Housing of a small induction motor that bolts behind a square gearbox. Distances run rearward from the joint face, on the rotor's axis.

- Stator core: 60.08 to 60.10 mm across, from 23.5 to 59.5 mm; four 2.4 mm rim notches on a 61.2 mm circle, from 56.25°. It must not turn, even at 120 °C.
- Rotor: 0.2 mm air gap. Rear bearing 22 x 7 mm, from 65.3 mm; behind it a spring 21.6 mm across and 1.2 mm high.
- Front bracket: flange 67.8 mm across, from 0.2 to 1.7 mm; skirt 60.08 mm, to 6.5 mm.
- Gearbox: 70 mm square; four M5 bolts on an 82 mm circle at the corners; two M3 cap screws on a 74 mm circle at 55° and 235°, entering from behind.
- Three 1.6 mm leads through a grommet for a 6 mm hole; an M4 earth screw.
- Room: 90 mm deep.
- 30,000 a year, indoors.

The 0.2 mm air gap rules this part: core bore and bearing seat must share one axis. I die cast the frame in A380 as one cup, then turn joint face, 60 mm bore and bearing seat in one chucking.

The shell is 2 mm thick round the core. The core is up to 0.1 mm oversize, which gives at most 0.1 / 60 x 71,000 = 118 MPa. A 1 mm ledge stops it at 59.5 mm.

Hot aluminium loosens its grip, so four lugs, each 6° wide and 0.6 mm proud, are staked down over the core's front face, and metal is driven into its notches.

The flange is 7 mm thick. Counterbores 3.3 mm deep in its back sink the 3 mm heads of the joining screws. The rear hub holds bearing and spring; its walls lean 3° to leave the die, and the rear edge is rounded to 5 mm. The body ends at 77 mm.

Cast straight, the body's outside would drag along 70 mm of die. So the casting leans 0.5° there, from 64.4 mm across at the rear to 65.6 mm at the flange. The outside is then turned to 64 mm on a mandrel in the finished bore, which takes off 0.2 to 0.8 mm a side and leaves the shell even round the core.

The part in FreeCAD (millimetres):

```python
"""Motor frame. Z runs forward from the joint face, so the brief's distances are negative here; angles are as seen from the gearbox."""

import math
import FreeCAD as App
import Part
from FreeCAD import Vector


def polar(radius, angle, about=(0, 0)):
    return (about[0] + radius * math.cos(math.radians(angle)), about[1] + radius * math.sin(math.radians(angle)))


SQUARE = 70
CORNER_R = 5
FLANGE_T = 7
BODY_D = 64  # as turned; cast with 0.5 degrees of draft, 64.4 at the rear to 65.6 at the flange
BODY_L = 70
REAR_R = 5
REAR_Z = -FLANGE_T - BODY_L
LEAD_IN = 0.4  # chamfer of seats and bores
DRAFT = 1.5
STEEP_DRAFT = 3  # the rear hub
FLANGE_DRAFT = 1  # the flange's rim leans in 0.1 to leave the die
CAST_R = 1.2


class Ring:
    def __init__(self, bore, outer, width):
        self.bore = bore
        self.outer = outer
        self.width = width


ROTOR_BEARING = Ring(8, 22, 7)  # 608
WAVE_WASHER = Ring(17.8, 21.6, 1.2)  # at its working height; 2.06 free
EARTH_SCREW_D = 4
M3_CLEARANCE = 3.4
BOLT_CIRCLE = 82
BOLT_HOLE = 5.5
BOLTS_AT = [polar(BOLT_CIRCLE / 2, angle) for angle in (45, 135, 225, 315)]
JOIN_CIRCLE = 74
JOIN_SCREWS_AT = [polar(JOIN_CIRCLE / 2, angle) for angle in (55, 235)]
COUNTERBORE_D, COUNTERBORE_DEPTH = 6, 3.3
JOIN_SEAT_Z = COUNTERBORE_DEPTH - FLANGE_T
RECESS_D, RECESS_Z = 68, -1.7  # for the front bracket's flange
SHEET = 0.5
SHEETS = 72
STACK = SHEET * SHEETS
STACK_Z = -59.5  # rear face of both cores
STACK_TOP = STACK_Z + STACK
STATOR_D = 60
SLOTS = 16
SLOT_PITCH = 360 / SLOTS
NOTCHES, NOTCH_D, NOTCH_CIRCLE = 4, 2.4, 61.2  # in the rim, behind teeth: the frame is staked into them, so a hot stator can't turn
NOTCH_ANGLES = [2.5 * SLOT_PITCH + k * 360 / NOTCHES for k in range(NOTCHES)]
NOTCHES_AT = [polar(NOTCH_CIRCLE / 2, angle) for angle in NOTCH_ANGLES]
WALL = 2.5
FLOOR_Z = REAR_Z + WALL
STATOR_LEDGE = 1
STAKE_ANGLE = 6  # lugs staked down from the bore onto the stator's front face, and into its notches
STAKE_PROUD, STAKE_H, STAKE_KEY = 0.6, 1, 1
STAKE_DENT, STAKE_DENT_H = 0.3, 2.9  # the dent gives lug and key their metal
HUB_D = 27.5  # round the rear bearing
SPRING_Z = FLOOR_Z + 1
SPRING_RELIEF_D = 17
REAR_BEARING_Z = SPRING_Z + WAVE_WASHER.width
REAR_HUB_Z = REAR_BEARING_Z + ROTOR_BEARING.width
LEAD_ANGLE, LEAD_Z, LEAD_HOLE = -22.5, -11.8, 6
EARTH_AT = (31, -20.5)
ORIGIN, Z_AXIS = Vector(0, 0, 0), Vector(0, 0, 1)


def outline(corners):
    """Closed wire through corners, each a single point or the three points of an arc."""
    edges = []
    for before, here in zip(corners[-1:] + corners[:-1], corners):
        edges.append(Part.LineSegment(before[-1], here[0]).toShape())
        if len(here) == 3:
            edges.append(Part.Arc(*here).toShape())
    return Part.Wire(edges)


def rounded_square(size, radius, z):
    c = size / 2 - radius
    corners = []
    for angle, centre in ((0, (c, c)), (90, (-c, c)), (180, (-c, -c)), (270, (c, -c))):
        corners.append([Vector(*polar(radius, angle + turn, centre), z) for turn in (0, 45, 90)])
    return outline(corners)


def section(points):
    """Half of a round piece's section, from (radius, z) corners; a third number rounds that corner."""
    places = [Vector(point[0], 0, point[1]) for point in points]
    corners = []
    for i, point in enumerate(points):
        corner = places[i]
        if len(point) == 2:
            corners.append([corner])
            continue
        radius = point[2]
        back = (places[i - 1] - corner).normalize()
        ahead = (places[(i + 1) % len(places)] - corner).normalize()
        half = back.getAngle(ahead) / 2
        reach = radius / math.tan(half)
        middle = (back + ahead).normalize() * (radius / math.sin(half) - radius)
        corners.append([corner + back * reach, corner + middle, corner + ahead * reach])
    return Part.Face(outline(corners))


def lean(depth, draft):
    return depth * math.tan(math.radians(draft))


def frame_room():
    """The inside of the motor frame, from the joint face to the floor of the rear bearing's seat."""
    bore, seat = STATOR_D / 2, ROTOR_BEARING.outer / 2
    ledge = bore - STATOR_LEDGE
    return [
        (0, 0), (RECESS_D / 2, 0), (RECESS_D / 2, RECESS_Z),
        (bore + LEAD_IN, RECESS_Z), (bore, RECESS_Z - LEAD_IN), (bore, STACK_Z), (ledge, STACK_Z),
        (ledge - lean(STACK_Z - FLOOR_Z, DRAFT), FLOOR_Z, REAR_R - WALL),
        (HUB_D / 2 + lean(REAR_HUB_Z - FLOOR_Z, STEEP_DRAFT), FLOOR_Z, CAST_R), (HUB_D / 2, REAR_HUB_Z),
        (seat + LEAD_IN, REAR_HUB_Z), (seat, REAR_HUB_Z - LEAD_IN), (seat, SPRING_Z),
        (SPRING_RELIEF_D / 2, SPRING_Z), (SPRING_RELIEF_D / 2 - 1, FLOOR_Z), (0, FLOOR_Z),
    ]


def frame_blank():
    """The motor frame before the stator is staked in."""
    inset = lean(FLANGE_T, FLANGE_DRAFT)
    flange = Part.makeLoft([
        rounded_square(SQUARE, CORNER_R, 0),
        rounded_square(SQUARE - 2 * inset, CORNER_R - inset, -FLANGE_T),
    ], True, True)
    body = section([(0, -FLANGE_T), (0, REAR_Z), (BODY_D / 2, REAR_Z, REAR_R), (BODY_D / 2, -FLANGE_T)])
    frame = flange.fuse(body.revolve(ORIGIN, Z_AXIS, 360)).removeSplitter()
    frame = frame.cut(section(frame_room()).revolve(ORIGIN, Z_AXIS, 360))
    holes = [Part.makeCylinder(BOLT_HOLE / 2, FLANGE_T, Vector(*at, -FLANGE_T)) for at in BOLTS_AT]
    for at in JOIN_SCREWS_AT:
        holes.append(Part.makeCone(COUNTERBORE_D / 2 + lean(COUNTERBORE_DEPTH, DRAFT), COUNTERBORE_D / 2, COUNTERBORE_DEPTH, Vector(*at, -FLANGE_T)))
        holes.append(Part.makeCylinder(M3_CLEARANCE / 2, FLANGE_T, Vector(*at, JOIN_SEAT_Z)))
    holes.append(Part.makeCylinder(EARTH_SCREW_D / 2, FLANGE_T, Vector(*EARTH_AT, -FLANGE_T)))  # M4 for the earth wire
    holes.append(Part.makeCylinder(LEAD_HOLE / 2, BODY_D, Vector(0, 0, LEAD_Z), Vector(*polar(1, LEAD_ANGLE), 0)))  # for the grommet
    for hole in holes:
        frame = frame.cut(hole)
    return frame.removeSplitter()


bore, lug_top = STATOR_D / 2, STACK_TOP + STAKE_H
dent_top = lug_top + STAKE_DENT_H
lug = section([(bore - STAKE_PROUD, STACK_TOP), (bore + 1, STACK_TOP), (bore + 1, lug_top), (bore - STAKE_PROUD, lug_top)]).revolve(ORIGIN, Z_AXIS, STAKE_ANGLE)
dent = section([(bore - 1, lug_top), (bore + STAKE_DENT, lug_top), (bore + STAKE_DENT, dent_top), (bore - 1, dent_top)]).revolve(ORIGIN, Z_AXIS, STAKE_ANGLE)
frame = frame_blank()
for at in NOTCHES_AT:
    frame = frame.fuse(Part.makeCylinder(NOTCH_D / 2, STAKE_KEY, Vector(*at, STACK_TOP - STAKE_KEY)))
frame = frame.removeSplitter()
for angle in NOTCH_ANGLES:
    start = angle - STAKE_ANGLE / 2
    frame = frame.fuse(lug.rotated(ORIGIN, Z_AXIS, start)).removeSplitter()
    frame = frame.cut(dent.rotated(ORIGIN, Z_AXIS, start)).removeSplitter()

result = frame
Part.show(result)
```
